- Closes the undriven end of a linear axis and carries the screw's end bearing. 1000 a year.
- Datum: bed z = 0, centre x = 0, frame's end face y = 0, inward positive.
- Frame: M4 threads at x ±34, z = 7.5 and 30.5; 4 mm dowels 5 proud at x ±34, z = 19. Channel 48 wide up to z = 36.5.
- Bearing: 26 outside, on the axis z = 41.5, from y = 11 to 19; shaft ends at y = 8. It must slide 0.3 mm.
- Side covers: inner faces x ±25.5 as far as y = 11.5, M3 screws at y = 6, z = 43. Further in, they narrow above z = 52.5 to x ±23, and above z = 61 to x ±17.5. Their switch slots, z = 56 to 62, floor x ±24.5, must stay open for nuts.
- Sealing strip clamped at z = 64: M3 at x ±15.5, y = 6.
- 88 kg at 0.26 m/s stops on two 15 mm buffers, M4 studs, when the carriage face is at y = 36. Below z = 21 the carriage reaches 16 further.

The bearing must line up with the frame without adjustment, so its seat and the dowel holes are milled in one set-up from a single piece of 6061.

The outer plate is 13 mm thick. An inner block 11 mm long goes between the side covers and takes their screws and the strip's. Its foot is 47.4 mm wide, 0.3 mm clear of the channel on each side.

From the block a boss, 44 × 34 mm, runs in to y = 21. That puts 15 mm buffers at the required stop, and its underside at z = 24.5 lets the carriage's low part pass beneath. The two buffers stand diagonally, 17 mm across and 8 mm up or down from the axis, which leaves 3.8 mm between thread and bearing bore.

The blind bore is 15 mm deep for an 8 mm bearing, so it slides freely. Each switch slot runs on through the block and 6 mm into the plate, where a nut can be dropped in; a longer rigid switch cannot.

The part in build123d (millimetres):

```python
"""Far plate. y = 0 on the face that meets the base; here inward is negative, the reverse of the brief's y. It slips off its dowels and its bearing, which stays on the screw."""

from collections import namedtuple
from build123d import *

AXIS_Z = 41.5
LEAD_IN = 0.4
PLATE_T, PLATE_W, PLATE_Z = 13, 81, 1
PLATE_R = 1
PLATE_ROOT_R = 2  # inside corners take the cutter's radius
PLATE_EDGE = 0.6
PLATE_SCREW_Z = (7.5, 30.5)
PLATE_SINK = 4.4
NOTCH_L, NOTCH_R = 6, 1.2  # lets nuts and short switches into the slot; round corners
DOWEL_D, DOWEL_L, DOWEL_IN, DOWEL_Z = 4, 12, 7, 19  # two ISO 2338 m6 locate each plate on the base
DOWEL_PLAY = 0.01
BASE_H = 36.5
HOLE_ROW_X = 34
TOP_Z = 64
WALL_X = 27.5
HEAD_X = 29
HEAD_Z = 54.5
HEAD_SLOPE = 2
SLOT_Z = 59
SLOT_H = 5.9
SLOT_FLOOR_X = 24.5
WALL_T = 2
END_SCREW_Y, SIDE_SCREW_Z = 6, 43
CLAMP_SCREW_X = 15.5
BLOCK_L, BLOCK_FOOT_X, BLOCK_Z = 11, 23.7, (19, 37.5, 39.8)
BLOCK_R, BLOCK_ROOT_R = 0.6, 5
BLOCK_X = WALL_X - WALL_T
BOSS_L = 10
FAR_BOSS_W, FAR_BOSS_H, FAR_BOSS_R, FAR_SEAT_L = 44, 34, 5, 15
BUFFER_OFFSET = {1: (0, 15), -1: (17, 8)}  # x and z from the screw, at the drive end and the far end
Bearing = namedtuple("Bearing", "bore outside width rib")
FLOATING = Bearing(10, 26, 8, 15.1)
CLEAR = {3: 3.4, 4: 4.5, 5: 5.5}  # ISO 273, medium
SIDES = (1, -1)
Holes = namedtuple("Holes", "at into d depth tap sink through", defaults=(None, None, False))
DOWN = (0, 0, -1)
AHEAD = (0, 1, 0)
BACK = (0, -1, 0)


def plate_holes(way):
    return Holes([(s * HOLE_ROW_X, -way * PLATE_T, z) for s in SIDES for z in PLATE_SCREW_Z], (0, way, 0), CLEAR[4], PLATE_T, sink=(8, PLATE_SINK), through=True)


def plate_dowels(way):
    return Holes([(s * HOLE_ROW_X, 0, DOWEL_Z) for s in SIDES], (0, -way, 0), DOWEL_D + DOWEL_PLAY, DOWEL_L - DOWEL_IN + 1.5)  # reamed


def clamp_taps(way):
    return Holes([(s * CLAMP_SCREW_X, way * END_SCREW_Y, TOP_Z) for s in SIDES], DOWN, 2.5, 9, (3, 7.5))


def side_taps(way):
    return [Holes([(s * BLOCK_X, way * END_SCREW_Y, SIDE_SCREW_Z)], (-s, 0, 0), 2.5, 9, (3, 7.5)) for s in SIDES]


def buffer_taps(way):
    x, z = BUFFER_OFFSET[way]
    return Holes([(s * x, way * (BLOCK_L + BOSS_L), AXIS_Z + s * z) for s in SIDES], (0, -way, 0), 3.3, 13.5, (4, 11.5))


FOOT = (Align.CENTER, Align.CENTER, Align.MIN)


def drill(*sets):
    """Cuts sets of holes into the piece that is being built."""
    for holes in sets:
        with Locations(*[Plane(at, z_dir=holes.into) for at in holes.at]):
            for d, depth in filter(None, ((holes.d, holes.depth), holes.tap, holes.sink)):
                Cylinder(d / 2, depth, align=FOOT, mode=Mode.SUBTRACT)
            if not holes.through:
                with Locations((0, 0, holes.depth)):
                    Cone(holes.d / 2, 0, 0.3 * holes.d, align=FOOT, mode=Mode.SUBTRACT)


def across(y):
    """The sketch plane across the module at y; it extrudes toward the drive end."""
    return Plane.XZ.offset(-y)


def both_sides(half):
    return half + [(-x, z) for x, z in reversed(half)]


def outline(corners, outside_r, inside_r):
    """A face through anticlockwise corners, with its outside and inside corners rounded."""
    turns = zip(corners[-1:] + corners, corners, corners[1:] + corners[:1])
    inside = [Vector(b) for a, b, c in turns if (Vector(b) - Vector(a)).cross(Vector(c) - Vector(b)).Z < 0]
    outside = [Vector(c) for c in corners if Vector(c) not in inside]
    with BuildSketch() as face:
        Polygon(*corners, align=None)
        for spots, radius in ((inside, inside_r), (outside, outside_r)):
            fillet([v for v in face.vertices() if Vector(v) in spots], radius)
    return face.sketch


def rims(piece, diameter, y):
    """The round edges of that diameter that lie across the module at y."""
    return [e for e in piece.edges().filter_by(GeomType.CIRCLE) if abs(2 * e.radius - diameter) < 0.005 and abs(e.arc_center.Y - y) < 0.005]


def round_seat(diameter, y_from, y_to, mode=Mode.SUBTRACT):
    """A bore or boss on the screw's axis."""
    with Locations(across(y_to) * Pos(0, AXIS_Z)):
        Cylinder(diameter / 2, y_to - y_from, align=FOOT, mode=mode)


def plate_section(upper):
    return outline(both_sides([(PLATE_W / 2, PLATE_Z), (PLATE_W / 2, BASE_H), *upper]), PLATE_R, PLATE_ROOT_R)


def far_plate_section():
    return plate_section([(WALL_X, BASE_H), (WALL_X, HEAD_Z - HEAD_SLOPE), (HEAD_X, HEAD_Z), (HEAD_X, TOP_Z)])


def block_section():
    """Its foot stands clear in the channel; the side covers and the strip are screwed to its head."""
    sole, waist, shoulder = BLOCK_Z
    return outline(both_sides([(BLOCK_FOOT_X, sole), (BLOCK_FOOT_X, waist), (BLOCK_X, shoulder), (BLOCK_X, TOP_Z)]), BLOCK_R, BLOCK_ROOT_R)


def block_lead_in(piece, y):
    """Chamfers the rim of a block's inner face, which goes in between the side covers."""
    face = max((f for f in piece.faces().filter_by(Plane.XZ) if abs(f.center().Y - y) < 0.005), key=lambda f: f.area)
    chamfer(face.outer_wire().edges(), LEAD_IN)


with BuildPart() as plate:
    extrude(Plane.XZ * far_plate_section(), PLATE_T, AHEAD)
    chamfer(plate.faces().sort_by(Axis.Y)[-1].edges(), PLATE_EDGE)
    extrude(Plane.XZ * block_section(), BLOCK_L, BACK)
    block_lead_in(plate, -BLOCK_L)
    for s in SIDES:  # the switch slot goes on, at its full section, along the block and into the plate
        with BuildSketch(Plane.YZ.offset(s * SLOT_FLOOR_X)):
            with Locations((NOTCH_L, SLOT_Z)):
                RectangleRounded(NOTCH_L + BLOCK_L + 2 * NOTCH_R, SLOT_H, NOTCH_R, align=(Align.MAX, Align.CENTER))
        extrude(amount=s * (HEAD_X - SLOT_FLOOR_X), mode=Mode.SUBTRACT)
    with BuildSketch(across(-BLOCK_L)):
        with Locations((0, AXIS_Z)):
            RectangleRounded(FAR_BOSS_W, FAR_BOSS_H, FAR_BOSS_R)
    extrude(amount=BOSS_L)
    mouth = -BLOCK_L - BOSS_L
    round_seat(FLOATING.outside, mouth, mouth + FAR_SEAT_L)  # 26 H7: the bearing slides as base and screw warm
    chamfer(rims(plate, FLOATING.outside, mouth), LEAD_IN)
    drill(plate_holes(-1), plate_dowels(-1), buffer_taps(-1), clamp_taps(-1), *side_taps(-1))

result = plate.part
```
